We need a hatch for the rear connector plate of a robot base, so that two encoder cells can be changed without taking the plate off.

Take the centre of the plate's opening as datum. The opening is 42 wide and 66 high. The plate is 4 thick and has four M4 threads at 18 to each side and 40 above and below.

The cells and their bracket, about 0.2 kg together, hang on the hatch's inner face and leave through the opening with it. The bracket's 2 mm foot has two holes for M4 on the centreline, 15 and 24 above the datum.

Connector levers and other screws leave 31 to each side and 50 above and below. The place is indoors, with dust and coating mist, and bare hands touch the hatch. 200 a year.

The hatch is a flat plate, 56 × 94, so it overlaps the opening by 7 at the sides and 14 above and below. The larger overlap makes room for the four screws: each 4.5 hole keeps 4.75 of metal to the top or bottom edge.

It is 4 thick, because the bracket's two M4 threads are cut straight into it. That gives 4 / 0.7 = 5.7 turns, plenty for 0.2 kg, and saves loose nuts inside the box. An M4×6 screw through the 2 mm foot ends flush with the outer face.

I cut it from S235 sheet by laser, which needs no tool at 200 a year, and tap the two holes. The corners are rounded to 4. Tumbling takes off the sharp edges that a hand would meet, and paint protects it from the mist. It needs no bend.

The part in CadQuery (millimetres):

```python
"""Battery hatch."""

import cadquery as cq

CLEARANCE = {4: 4.5, 5: 5.5, 6: 6.6, 8: 9, 10: 11, 12: 13.5, 16: 17.5}
SIDES = (-1, 1)

PANEL_THICK = 4
CELL_SCREW_Y = (15, 24)
HATCH = (56, 94)
HATCH_PITCH = (36, 80)
HATCH_SCREWS = [(a * HATCH_PITCH[0] / 2, b * HATCH_PITCH[1] / 2) for a in SIDES for b in SIDES]

hatch = (
    cq.Workplane("XY")
    .box(*HATCH, PANEL_THICK, centered=(True, True, False))
    .edges("|Z")
    .fillet(4)
)

# plate
hatch = (
    hatch.faces(">Z")
    .workplane(origin=(0, 0, PANEL_THICK))
    .pushPoints(HATCH_SCREWS)
    .hole(CLEARANCE[4])
)

# bracket: M4, threaded right through
hatch = (
    hatch.faces(">Z")
    .workplane(origin=(0, 0, PANEL_THICK))
    .pushPoints([(0, y) for y in CELL_SCREW_Y])
    .hole(4)
)

result = hatch
```
